- Covers a rectangular charcoal grill, keeps rain out and lifts straight off.
- Datum: centre of the bowl's top edge plane, x lengthways.
- Bowl: upstanding lip, 394.2 x 245.2 outside, corner radius 32. It grows 1.4 mm in length when hot, and a cold lid must still fit.
- Food: the grate's top is 5.6 below the datum; leave 50 mm above its middle, under screw ends that reach 10 mm below the lid's outer face.
- Smoke outlets: two groups at x = ±102, each with three 18 mm openings on a 20.5 radius, one pointing outward, round an M4 damper screw.
- Handle: two M6 screws at x = ±33.5, pulling up to 50 N.
- Packed: a 5.5 mm wire swings over from each end, lies across the top at x = ±151.7 and presses with 25 N. It must not swing back by itself.
- 200 C outdoors. 50,000 needed yearly.

The lid is drawn from 0.8 mm enamelling steel, then pierced and enamelled. A flange lies on the bowl's lip and a skirt hangs about 6 mm down outside it. Bare, the skirt stands 1.35 mm off the lip, 1.2 to 1.3 once the lid is coated. That is over 2.4 mm in length, enough for the 1.4 mm of growth.

The 62.5 mm depth leaves 59 mm between the grate and the handle's screw ends. A 21 mm shoulder and 25 mm corners suit the draw.

Near each end a rib 24 mm long and 1.8 high is pressed up just outside the place where the wire rests. The wire springs over it and is held behind it. At little over two sheet thicknesses high, with sloped ends, the rib forms without tearing. The holes for M4 and M6 screws are 0.4 mm larger than usual, for the enamel.

The part in FreeCAD (millimetres):

```python
"""Lid. Mouth up, as it is drawn in the press; z = 0 is the outer face of its top, in use 63.4 above the brief's datum."""

import FreeCAD as App
import Part
from FreeCAD import Vector
from math import cos, radians, sin, tan

DRAFT, SHOULDER_R, ROOT_R, EDGE_R, LEDGE = 1, 21, 2.5, 2, 9
LID_L, LID_W, LID_CORNER, LID_DEPTH, LID_SKIRT = 380.5, 231.5, 25, 62.5, 7  # the play in its skirt lets a cold lid drop over the lip of the hot bowl
LID_T = 0.8
LID = LID_L, LID_W, LID_CORNER, LID_DEPTH, LID_SKIRT
RIB_X, RIB_L, RIB_R, RIB_H = 156.5, 24, 4.5, 1.8
RIB_END = 2  # the ribs' ends slope
M4_HOLE, M6_HOLE, ENAMEL_ROOM = 4.5, 6.6, 0.4  # ISO 273 clearance holes, wider in enamelled sheet
AIR_D = 18
VENT_X = 102
VENT_CIRCLE = 20.5
HANDLE_PITCH = 67
HANDLE_HOLES = [(-HANDLE_PITCH / 2, 0), (HANDLE_PITCH / 2, 0)]
VENTS = [(-VENT_X, 0), (VENT_X, 0)]
AIR_HOLES = [(side * (VENT_X + VENT_CIRCLE * cos(radians(a))), VENT_CIRCLE * sin(radians(a)))
             for side in (-1, 1) for a in (0, 120, 240)]


def rounded(length, width, corner, height):
    """A block with rounded corners, standing on z = 0."""
    block = Part.makeBox(length, width, height, Vector(-length / 2, -width / 2, 0))
    upright = [e for e in block.Edges if abs(e.Vertexes[0].Z - e.Vertexes[1].Z) > height / 2]
    return block.makeFillet(corner, upright)


def drafted(length, width, corner, height):
    """A block with rounded corners that narrows by DRAFT down to z = 0; length, width and corner are those of its top."""
    x, y = length / 2 - corner, width / 2 - corner
    foot = corner - height * tan(radians(DRAFT))
    along = Part.Face(Part.makePolygon([
        Vector(-x - foot, -y, 0),
        Vector(x + foot, -y, 0),
        Vector(x + corner, -y, height),
        Vector(-x - corner, -y, height),
        Vector(-x - foot, -y, 0),
    ])).extrude(Vector(0, 2 * y, 0))
    across = Part.Face(Part.makePolygon([
        Vector(-x, -y - foot, 0),
        Vector(-x, y + foot, 0),
        Vector(-x, y + corner, height),
        Vector(-x, -y - corner, height),
        Vector(-x, -y - foot, 0),
    ])).extrude(Vector(2 * x, 0, 0))
    corners = []
    for cx, cy, angle in [(x, y, 0), (-x, y, 90), (-x, -y, 180), (x, -y, 270)]:
        centre = Vector(cx, cy, 0)
        quarter = Part.makeCone(foot, corner, height, centre, Vector(0, 0, 1), 90)
        corners.append(quarter.rotated(centre, Vector(0, 0, 1), angle))
    return along.multiFuse([across] + corners).removeSplitter()


def face_at(shape, z):
    """The level face at height z."""
    return [f for f in shape.Faces if all(abs(v.Z - z) < 1e-4 for v in f.Vertexes)][0]


def pan(length, width, corner, depth, lip, wall=0):
    """All that a drawn pan encloses, mouth up; with wall, the room inside it."""
    skirt = rounded(
        length + 2 * (LEDGE - wall), width + 2 * (LEDGE - wall), corner + LEDGE - wall, lip - wall
    )
    skirt = skirt.makeFillet(EDGE_R - wall, face_at(skirt, 0).Edges)
    body = drafted(length - 2 * wall, width - 2 * wall, corner - wall, depth)
    body = body.makeFillet(SHOULDER_R - wall, face_at(body, 0).Edges)
    body = body.fuse(skirt.translated(Vector(0, 0, depth))).removeSplitter()
    root = min(face_at(body, depth).Wires, key=lambda wire: wire.Length)
    body = body.makeFillet(ROOT_R + wall, root.Edges)
    return body.translated(Vector(0, 0, wall))


def lid_ribs(wall=0):
    """The two ribs over which the wires snap; with wall, the room inside them."""
    above = Part.makeBox(LID_L, 2 * RIB_L, 4 * RIB_R, Vector(-LID_L / 2, -RIB_L, wall))
    ribs = []
    for x in (-RIB_X, RIB_X):
        rib = Part.makeCylinder(
            RIB_R - wall, RIB_L - 2 * wall, Vector(x, wall - RIB_L / 2, RIB_R - RIB_H), Vector(0, 1, 0)
        )
        ends = [e for e in rib.Edges if isinstance(e.Curve, Part.Circle)]
        rib = rib.makeChamfer(RIB_END + wall * (tan(radians(22.5)) - 1), ends)
        ribs.append(rib.cut(above))
    return ribs


lid = pan(*LID).multiFuse(lid_ribs()).cut(pan(*LID, LID_T))
for room in lid_ribs(LID_T):
    lid = lid.cut(room)

for places, diameter in [
    (AIR_HOLES, AIR_D),
    (VENTS, M4_HOLE + ENAMEL_ROOM),
    (HANDLE_HOLES, M6_HOLE + ENAMEL_ROOM),
]:
    for x, y in places:
        lid = lid.cut(Part.makeCylinder(diameter / 2, 3 * LID_T, Vector(x, y, -LID_T)))

result = lid.removeSplitter()
Part.show(result)
```
